Flexible oil store for a hand pump that works in any position, 600 a year. It gives up 75 cm³ of mineral oil in each working stroke and takes it back. Air reaches its outside through a vented shell.

Lengths run from the front edge of the front groove. That groove is 62 mm in diameter and 8.5 mm wide, inside a shell bore of 72 mm. Behind it a steel body of 64 mm fills the inside up to 22 mm. The pump's body, 32 mm in diameter, runs through the middle. The rear groove, 27.8 mm in diameter, goes from 70 to 79.5 mm, inside a 35 mm bore that starts at 72 mm. Between the ends the shell's bore is 70 mm.

The shell is pushed on from behind and must seal both ends without clamps. Keep at least 15 cm³ of oil in reserve.

Nitrile rubber suits mineral oil, and a sleeve with thick ends can be compression moulded in one piece.

The wall is 1.5 mm, thin enough to fold inwards as the oil leaves. At 64 mm inside and 67 mm outside it stands 1.5 mm clear of the shell, so air can get round it. Between the steel body and the rear groove it holds π/4 × (64² − 32²) × 48 mm = about 115 cm³, some 40 more than a stroke takes.

The ends seal by squeeze alone. The front bead is 5.9 mm thick in a 5.0 mm gap and 8 mm long. With its edges rounded its section is about 45.5 mm², against 5.0 × 8.5 = 42.5 mm² in the groove, so it fills the groove and the other 3 mm² bulge back into the open space between wall and shell. The neck is 4.4 mm thick in 3.6 mm. Both are moulded slightly smaller inside than their grooves, so they grip before the shell goes on. Rounded outer edges help the shell slide over them.

The model, in CadQuery:

```python
"""Bladder."""

import cadquery as cq

BODY_STEP = 44
SHELL_BORE, BLADDER_D, BEAD_GROOVE = 72, 64, (BODY_STEP, 8.5, 62)
NECK_GROOVE = (46.5, 9.5, 27.8)  # holds the bladder's neck
BLADDER_WALL, BLADDER_L = 1.5, 77


def spin(x0, x1, d):
    """A round bar of diameter d along x, from x0 to x1."""
    return cq.Workplane("YZ", origin=(x0, 0, 0)).circle(d / 2).extrude(x1 - x0)


bead = spin(0, 8, SHELL_BORE + 1.2).edges("%CIRCLE").fillet(2)
body = spin(8, 71.5, BLADDER_D + 2 * BLADDER_WALL).faces(">X").edges().fillet(7.5)
neck = spin(71.5, BLADDER_L, 36).faces(">X").edges().fillet(1.5)

bead_bore = spin(0, 8, BEAD_GROOVE[2] - 0.6)
cavity = spin(8, 70, BLADDER_D).faces(">X").edges().fillet(6)
neck_bore = spin(70, BLADDER_L, NECK_GROOVE[2] - 0.6)

bladder = bead.union(body).union(neck).cut(bead_bore).cut(cavity).cut(neck_bore)

result = bladder
```
